A camera head turns endlessly on a vertical shaft, and this part is its fixed foot on a robot's mast, out in the rain. Its underside and the pan axis are the datum. Four M6 threads in the mast's top stand at ±59 and ±50 mm, round an opening of 100 × 82 mm, and a rubber gasket lies between. The shaft runs in two bearings 20 × 32 × 7 mm and, above them, a seal 22 × 32 × 7 mm; the shaft's 46 mm collar begins 38 mm up, and the rotating head 43 mm up.

From below hang a worm drive (M4 at 44/2 and 44/−9, 3 mm dowel at 44/12), an encoder (M3 at 0/29) and a bracket (M4 at −40/±8). A knock of 100 N sideways, 109 mm up and 173 mm beside the pan axis, must not harm it. The drive's worm wheel, of 24 mm pitch radius and 16 mm below the underside, slips at 5 N m. Volume is 120 a year.

Both bearings, the seal and the drive's dowel must agree to hundredths, so I mill the base from one block of 6061-T6 instead of joining sheet.

The body is 104 × 88 mm and 37 mm high. One bearing sits at the bottom, the other under the seal, with their centres 22.5 mm apart. The knock's push then loads them with 100 × 83 / 22.5 = 370 N and 470 N. Its twist of 17 N m makes the drive slip, and the worm pushes back with 5000 / 24 = 208 N. That adds 208 × 42 / 22.5 = 390 N at the lower bearing and 208 × 19.5 / 22.5 = 180 N at the upper one. Together they carry about 760 N and 650 N, still well below their static rating of over 2 kN. A 28 mm bore between the seats leaves a shoulder for each outer ring.

A 4 mm flange of 134 × 116 mm covers the mast's opening. The screws stand outside the body's corners, so a straight key reaches them. All threads for the drive are blind, which keeps the roof whole. Two pockets from below, 30 mm deep, save about 0.1 kg and leave 7 mm of roof. The seats, the threads, the dowel's hole and the underside within the gasket, where the drive is clamped, are masked when the rest is powder coated.

CAD program (CadQuery, mm):

```python
"""Head base."""

import cadquery as cq

TIGHT = 0.01  # bearing seats: k6 on shafts, M7 in bores
CLEAR = {2: 2.4, 3: 3.4, 4: 4.5, 5: 5.5, 6: 6.6, 8: 9, 10: 11, 12: 13, 16: 16.5, 22: 22.5}
PITCH = {2: 0.4, 3: 0.5, 4: 0.7, 5: 0.8, 6: 1, 8: 1.25, 10: 1.5, 12: 1.75}
BASE_W, BASE_D, BASE_H, BASE_FLANGE = 104, 88, 37, 4
BASE_SCREWS, FLANGE_SIZE = [(x, y) for x in (-59, 59) for y in (-50, 50)], (134, 116)  # spread so that a key passes the body
BRACKET_SCREWS, BRACKET_PIN = [(-2, -44), (9, -44)], (-12, -44)  # the worm drive swings on its pin to close the mesh, and the screws clamp it
READER_SCREW = (-29, 0)
STAY_SCREWS = [(-8, 40), (8, 40)]
UP = (True, True, False)


def turned(points):
    """A solid of revolution about the z axis, from its (radius, height) points."""
    return cq.Workplane("XZ").polyline(points).close().revolve(360, (0, 0, 0), (0, 1, 0))


def drill(d, depth):
    """A hole that ends in a 118 degree point."""
    return turned([(0, 0), (d / 2, 0), (d / 2, depth), (0, depth + 0.3 * d)])


def tap(m, depth):
    """A blind thread, drilled two pitches deeper."""
    thread = cq.Workplane("XY").circle(m / 2).extrude(depth)
    return thread.union(drill(round(m - PITCH[m] + 0.001, 1), depth + 2 * PITCH[m]))


PAN_UNIT = cq.Plane(origin=(0, 0, 0), xDir=(0, -1, 0), normal=(0, 0, -1))  # on the base's underside: the drive's x points to the base's -y, and its y to -x

flange = (
    cq.Workplane("XY")
    .box(*FLANGE_SIZE, BASE_FLANGE, centered=UP)
    .edges("|Z")
    .fillet(7)
    .faces(">Z")
    .workplane(origin=(0, 0, 0))
    .pushPoints(BASE_SCREWS)
    .hole(CLEAR[6])
)
body = cq.Workplane("XY").box(BASE_W, BASE_D, BASE_H, centered=UP).edges("|Z").fillet(4)

seat = (32 - TIGHT) / 2
bore = turned(
    [
        (0, 0),
        (seat + 0.5, 0),
        (seat, 0.5),
        (seat, 7),
        (14, 7),
        (14, BASE_H - 14.5),
        (seat, BASE_H - 14.5),
        (seat, BASE_H - 0.5),
        (seat + 0.5, BASE_H),
        (0, BASE_H),
    ]
)

pockets = (
    cq.Workplane("XY")
    .pushPoints([(-31, -28), (-31, 28)])
    .box(30, 22, BASE_H - 7, centered=UP)
    .edges("|Z")
    .fillet(8)
)

result = flange.union(body).cut(bore).cut(pockets)

# What a worm unit and its encoder need in the face that they stand on.
for tool, points in [
    (tap(4, 7.5), BRACKET_SCREWS),
    (tap(3, 7.5), [READER_SCREW]),
    (drill(3 - 2 * TIGHT, 7), [BRACKET_PIN]),
    (tap(4, 7.5), STAY_SCREWS),
]:
    for u, v in points:
        result = result.cut(tool.translate(PAN_UNIT.toWorldCoords((u, v, 0))))
```
